This block tops a robot's lifting carriage, in air. Datum: turn axis, underside z = 0.

- Above, at z = 58: seal housing, spigot Ø85.9 x 8, four M5 on Ø132 at 45°, screwed from below.
- Below: actuator, pilot Ø86, eight M5 on Ø102. The shaft clamp inside needs a key from both sides at z = 28.5, y = −24 to 0.
- Guide plate at y = 64: M6 at x = ±66.5, z = 10, 29, 48; Ø5 dowel at x = 0, z = 29.
- Side plates at x = ±58: M5 at y = −40, −15, 10, z = 7.
- Ball nut at y = −92: body Ø28 x 32 upward, flange below, six M5 on Ø38 at 45°, 90°, 135°, 225°, 270° and 315° from +x, between uprights at x = ±36. A sensor face at x = −28, z = 30 must see metal 1 mm away that ends just above.

Air lifts the housing with 930 N; the nut holds it. 300 a year.

Housing and actuator must share one axis, so a single Ø86 bore runs through the block. It centres the actuator and leaves the housing 0.1 mm of play, as the housing takes its final place from the clamped shaft and is screwed down after it. It is milled from 6061-T6, with that bore, the nut's bore, the actuator's face and the backs of the ears cut in one set-up.

The body is 116 wide, to meet the side plates, and leaves 15 mm of wall beside the bore. Ears 16 thick reach out to the guide plate's screws. Slots 64 x 22 through both sides let the key in.

A lug carries the ball nut. At 54 wide it clears each upright by 9 mm and puts its edge 1 mm from the sensor; at 32 high it ends 2 mm above the sensor's middle. The air load bends it at its root with 930 x 34 = 31,600 N mm. On 54 x 32²/6 = 9,200 mm³ that is 3.4 MPa, far below the 275 MPa at which 6061-T6 yields. It bends by 930 x 34³ / (3 x 69,000 x 147,000) = 0.0012 mm and, as it is about as deep as it is long, shears by 1.2 x 930 x 34 / (26,000 x 54 x 32) = 0.0008 mm. That makes 0.002 mm, so the lug is stiff too. R12 fillets join it to the body.

CAD program (CadQuery, mm):

```python
"""Carriage head. One bore receives the seal housing from above, with play, and centres the turn actuator from below; the lug takes the ball nut."""

import math
import cadquery as cq

LEAD_IN = 0.5
DOWEL_D = 5
DOWEL_IN = 8
PITCH = {2.5: 0.45, 3: 0.5, 4: 0.7, 5: 0.8, 6: 1, 8: 1.25, 16: 2}
CLEAR = {2.5: 2.9, 3: 3.4, 4: 4.5, 5: 5.5, 6: 6.6, 8: 9}


def polar(radius, angle):
    return radius * math.cos(math.radians(angle)), radius * math.sin(math.radians(angle))


def circle(diameter, count, start=0):
    """Points evenly spaced on a bolt circle."""
    return [polar(diameter / 2, start + 360 * k / count) for k in range(count)]


COLLAR_BOLTS = circle(132, 4, 45)
SPINE_Y = 100
SCREW_Y = -92  # the ball screw's axis
GUIDE_H = 24
PLATE_W = 146
PLATE_T = 14
GROOVE = 2
PLATE_BACK = SPINE_Y - GUIDE_H
PLATE_FRONT = PLATE_BACK - PLATE_T
EAR_Y, EAR_T, EAR_X = PLATE_FRONT + GROOVE, 16, 66.5  # where the head bolts to the guide plate
HEAD_W, HEAD_H, HEAD_ROOT, HEAD_LEVELS = 116, 58, 3, (10, 29, 48)
SHELF_T = 14
CHEEK_Y = -15
CHEEK_HOLES = (-25, 0, 25)
NUT_D = 28
NUT_L = 32
NUT_FLANGE = 48
NUT_BOLTS = circle(38, 4, 45) + circle(38, 2, 90)
NUT_BORE, LUG_W, LUG_L = NUT_D + 0.2, 54, 80
HEAD_WINDOW = (64, 22)
ACTUATOR_BOLTS, ACTUATOR_PILOT = 102, 86
NOSE = 12  # an actuator's output face above its mounting face
HUB_SCREW_Z = 16.5


def tap(face, points, size, depth):
    """Blind tapped holes, drilled three pitches deeper than the thread."""
    holes = face.pushPoints(points)
    thread = holes.circle(size / 2).extrude(depth)
    core = holes.circle((size - PITCH[size]) / 2).extrude(depth + 3 * PITCH[size])
    return thread.union(core)


def eared(root):
    """The head's block, with the two ears that bolt to the guide plate."""
    x, ear_x, ear_front = HEAD_W / 2, PLATE_W / 2, EAR_Y - EAR_T
    return (
        cq.Workplane("XY")
        .polyline([
            (-x, -HEAD_W / 2), (x, -HEAD_W / 2), (x, ear_front), (ear_x, ear_front),
            (ear_x, EAR_Y), (-ear_x, EAR_Y), (-ear_x, ear_front), (-x, ear_front),
        ])
        .close()
        .extrude(HEAD_H)
        .edges("|Z").edges(">>Y[1]").edges("<<X[1] or >>X[1]").fillet(root)
        .edges("|Z").edges("<Y").fillet(10)
    )


lug = (
    cq.Workplane("XY")
    .center(0, SCREW_Y - NUT_FLANGE / 2 + LUG_L / 2)
    .rect(LUG_W, LUG_L)
    .extrude(NUT_L)
    .edges("|Z").fillet(10)
)
part = (
    eared(HEAD_ROOT)
    .union(lug)
    .edges("|Z")
    .filter(lambda e: abs(e.Center().y + HEAD_W / 2) < 0.1 and abs(e.Center().x) < LUG_W / 2 + 1)
    .fillet(12)
)

# H7 bores with their lead-ins
part = (
    part
    .cut(cq.Workplane("XY").circle(ACTUATOR_PILOT / 2).extrude(HEAD_H))
    .cut(cq.Workplane("XY").center(0, SCREW_Y).circle(NUT_BORE / 2).extrude(NUT_L))
    .edges("(<Z or >Z) and %CIRCLE")
    .filter(lambda e: e.radius() > NUT_D / 2)
    .chamfer(LEAD_IN)
)

# windows for the pinch screw's key
windows = cq.Workplane("YZ").center(0, NOSE + HUB_SCREW_Z).slot2D(*HEAD_WINDOW).extrude(HEAD_W / 2, both=True)
part = part.cut(windows)

collar_holes = cq.Workplane("XY").pushPoints(COLLAR_BOLTS).circle(CLEAR[5] / 2).extrude(HEAD_H)
part = part.cut(collar_holes)

nut_bolts = [(x, SCREW_Y + y) for x, y in NUT_BOLTS]
bottom_taps = tap(cq.Workplane("XY"), circle(ACTUATOR_BOLTS, 8) + nut_bolts, 5, 11.5)
cheek_taps = tap(
    cq.Workplane("YZ", origin=(-HEAD_W / 2, 0, 0)),
    [(CHEEK_Y + y, SHELF_T / 2) for y in CHEEK_HOLES],
    5,
    11.5,
)
part = part.cut(bottom_taps).cut(cheek_taps).cut(cheek_taps.mirror("YZ"))

back = cq.Workplane("XZ", origin=(0, EAR_Y, 0))
ear_holes = (
    back.pushPoints([(side * EAR_X, z) for side in (1, -1) for z in HEAD_LEVELS])
    .circle(CLEAR[6] / 2)
    .extrude(EAR_T)
)
dowel_hole = back.pushPoints([(0, HEAD_H / 2)]).circle(DOWEL_D / 2).extrude(DOWEL_IN)
part = part.cut(ear_holes).cut(dowel_hole)

result = part
```
